We need the piece that holds a flat motor in a servo housing and sets its pinion's distance from an internal gear. Origin: the gear's axis, at the housing ledge on which the piece rests; angles run anticlockwise from x, seen from behind, the motor's side.

The housing has a 46.6 mm bore round that axis, 4.8 mm deep. In the ledge are three M2.5 threads at radius 20.6 mm, at 75°, 150° and 230°, and a 2 mm dowel at 280° that stands 2.2 mm up.

The motor sits behind. Its axis is 11.4 mm out at −30°. It has a 13.96 mm pilot, 1.5 mm long, and three M3 threads, 4.6 mm deep, on a 22 mm circle round its own axis at 30°, 150° and 270°. Its 7.5 mm pinion must pass forward. The gear turns 0.6 mm in front of the ledge plane.

Motor torque is 0.09 N·m, tooth load 28 N. Build 4,000 a year.

The pinion's distance matters most, so the outside and the pilot bore must be true to each other. A disc turned from 6061-T6 does this: 46.56 mm outside for the 46.6 mm housing bore, with a 14 mm hole bored 11.4 mm off centre for the motor's pilot. The pinion passes through the same hole.

The dowel hole at 280° fixes the angle. It is 2.1 mm wide, enough to go on easily.

Thickness is 2.5 mm. That covers the 2.2 mm dowel, so nothing stands up under the motor, and takes the 1.5 mm deep countersinks for the M3 heads. These are on the front, because the gear runs only 0.6 mm away and no head may stand proud. Three 2.8 mm clearance holes take the housing's M2.5 screws from behind. The loads are small; stiffness and place decide the shape.

CAD program (build123d, mm):

```python
"""Motor plate."""

import math
from build123d import *

def polar(radius, angle, centre=(0, 0)):
    return (centre[0] + radius * math.cos(math.radians(angle)), centre[1] + radius * math.sin(math.radians(angle)))


RUNNING = 0.04
EDGE = 0.3
DOWEL_D = 2.0
M3_SINK, M3_CLEAR, M25_CLEAR = 6.3, 3.3, 2.8
MOTOR_PLATE_D = 46.6
MOTOR_PLATE_T = 2.5
MOTOR_PLATE_CIRCLE = 41.2
MOTOR_PLATE_SCREWS = [polar(MOTOR_PLATE_CIRCLE / 2, a) for a in (75, 150, 230)]
MOTOR_DOWEL = polar(MOTOR_PLATE_CIRCLE / 2, 280)
MOTOR_OFFSET = 11.4
MOTOR_ANGLE = -30
MOTOR_AT = polar(MOTOR_OFFSET, MOTOR_ANGLE)
MOTOR_PILOT_D = 14.0
MOTOR_CIRCLE = 22.0
MOTOR_BOLT_ANGLES = [MOTOR_ANGLE + a for a in (60, 180, 300)]
MOTOR_SCREWS = [polar(MOTOR_CIRCLE / 2, a, MOTOR_AT) for a in MOTOR_BOLT_ANGLES]
MOTOR_PLATE_OUT = [(MOTOR_PLATE_D - RUNNING, 0, 0.4), (MOTOR_PLATE_D - RUNNING, MOTOR_PLATE_T)]


def contour(steps, inside=False):
    """(radius, z) along a turned contour, with its chamfers worked in."""
    out = []
    for k, (d, z, *cut) in enumerate(steps):
        here, face = Vector(d / 2, z), Vector(d / 2 + (1 if inside else -1), z)
        before = Vector(steps[k - 1][0] / 2, steps[k - 1][1]) if k else face
        after = Vector(steps[k + 1][0] / 2, steps[k + 1][1]) if k + 1 < len(steps) else face
        out += [here + (end - here).normalized() * cut[0] for end in (before, after)] if cut else [here]
    return [(p.X, p.Y) for p in out]


def section(outside, inside=None):
    """Half the section of a turned piece, to revolve about z."""
    bore = contour(inside, True) if inside else [(0, outside[0][1]), (0, outside[-1][1])]
    return Face(Wire.make_polygon([(r, 0, z) for r, z in contour(outside) + bore[::-1]]))


def sink_depth(mouth, d, cone=90):
    return (mouth - d) / 2 / math.tan(math.radians(cone / 2))


def holes(points, d, z0, z1, mouth=0.0, far_mouth=0.0, point=0.0, cone=90):
    """Drills from z0 to z1 at each point: countersunk to the diameter mouth at z0 and far_mouth at z1, or ending in a point of that depth."""
    way, r = math.copysign(1, z1 - z0), d / 2
    start = [(mouth / 2, z0), (r, z0 + way * sink_depth(mouth, d, cone))] if mouth else [(r, z0)]
    end = [(r, z1 - way * sink_depth(far_mouth, d)), (far_mouth / 2, z1)] if far_mouth else [(r, z1)]
    cutter = Solid.revolve(Face(Wire.make_polygon([(x, 0, z) for x, z in [(0, z0), *start, *end, (0, z1 + way * point)]])), 360, Axis.Z)
    with Locations(*points):
        add(cutter, mode=Mode.SUBTRACT)


with BuildPart() as plate:
    revolve(section(MOTOR_PLATE_OUT), Axis.Z)
    holes([MOTOR_AT], MOTOR_PILOT_D, 0, MOTOR_PLATE_T)
    holes(MOTOR_SCREWS, M3_CLEAR, 0, MOTOR_PLATE_T, mouth=M3_SINK)
    holes(MOTOR_PLATE_SCREWS, M25_CLEAR, 0, MOTOR_PLATE_T)
    holes([MOTOR_DOWEL], DOWEL_D + 0.1, 0, MOTOR_PLATE_T, mouth=DOWEL_D + 2 * EDGE)

result = plate.part
```
